Two folding blades swing on this piece, which joins them to a quadcopter's rotor shaft. Heights count from the motor's axis. The shaft's knurled end is 1.4 mm across and reaches 9.8 mm; the arm below ends at 6.4 mm. The blades have eyes 5 mm across and 2.4 mm high with 3.2 mm bores, on axes 3.2 mm either side of the shaft. A cap with 1.6 mm holes on the same axes closes them in from above, with its underside at 13.4 mm. At 15,200 rpm each blade pulls outward with about 11 N. The rotor lifts 0.35 N and takes up to 3.3 mN m. The blades must swing freely by hand. Production is 800,000 a year.

The blades rub on their pivots whenever they swing, and the hub must grip a knurl without cracking. Acetal does both, and moulding makes plate, neck and pivots in one piece.

The pivots are 3 mm across and 2.7 mm high. That leaves the eyes 0.2 mm in the bore and 0.3 mm in height. Each is cored to 1.1 mm for a 1.4 mm screw that holds the cap. Even without the cap's help, 11 N at 1.35 mm above the plate gives 15 N mm, or about 6 MPa at the foot of the pivot.

The plate is 11.4 × 5 mm, just the outline of the two eyes, and 1.2 mm thick.

Below it a neck, 4 mm across, goes down to 6.8 mm and clears the arm by 0.4 mm. Its 1.32 mm bore is 3 mm deep and grips the knurl by 0.08 mm. The bore is blind, so its end stops the hub at the right height when it is pressed on.

The part in build123d (millimetres):

```python
"""Hub."""

from math import radians, tan
from build123d import *

DRAFT = 1.0
SLIGHT_DRAFT = 0.6  # of a peg, unless another draft is given
TIGHT = 0.08  # interference on the diameter, over the crests of the shaft's knurl
SMALL_PILOT = 1.1
SHAFT_TOP = 9.8
HUB_KNURL_D = 1.4
HUB_NECK_D, HUB_FOOT, HUB_PLATE, HUB_FACE, HUB_WIDTH = 4, 6.8, 9.5, 10.7, 5
PIVOT_X = 3.2
PIVOT_D = 3
CAP_FOOT = 13.4


def level(z):
    return Plane.XY.offset(z)


def peg(x, y, z0, z1, d, draft=SLIGHT_DRAFT):
    """A round boss or core pin, d across at z0, that narrows toward z1."""
    height = abs(z1 - z0)
    base = Plane((x, y, z0), z_dir=(0, 0, z1 - z0))
    return Solid.make_cone(d / 2, d / 2 - height * tan(radians(draft)), height, base) if draft else Solid.make_cylinder(d / 2, height, base)


def lead_in(x, y, z, into, d, size=0.3):
    """The chamfer at the mouth of a bore of d that goes up (1) or down (-1) from z."""
    return Solid.make_cone(d / 2 + size, d / 2 - 0.1, size + 0.1, Plane((x, y, z), z_dir=(0, 0, into)))


with BuildPart() as hub:
    with BuildSketch(level(HUB_FACE)):
        SlotCenterToCenter(2 * PIVOT_X, HUB_WIDTH)
    extrude(amount=HUB_PLATE - HUB_FACE, taper=3)
    add(peg(0, 0, HUB_PLATE, HUB_FOOT, HUB_NECK_D, DRAFT))
    add(peg(0, 0, HUB_FOOT, SHAFT_TOP, HUB_KNURL_D - TIGHT, 0), mode=Mode.SUBTRACT)  # the bore's end stops the press
    add(lead_in(0, 0, HUB_FOOT, 1, HUB_KNURL_D - TIGHT), mode=Mode.SUBTRACT)
    for x in (PIVOT_X, -PIVOT_X):
        add(peg(x, 0, HUB_FACE, CAP_FOOT, PIVOT_D, 0))
        add(peg(x, 0, HUB_PLATE, CAP_FOOT, SMALL_PILOT, 0), mode=Mode.SUBTRACT)

result = hub.part
```
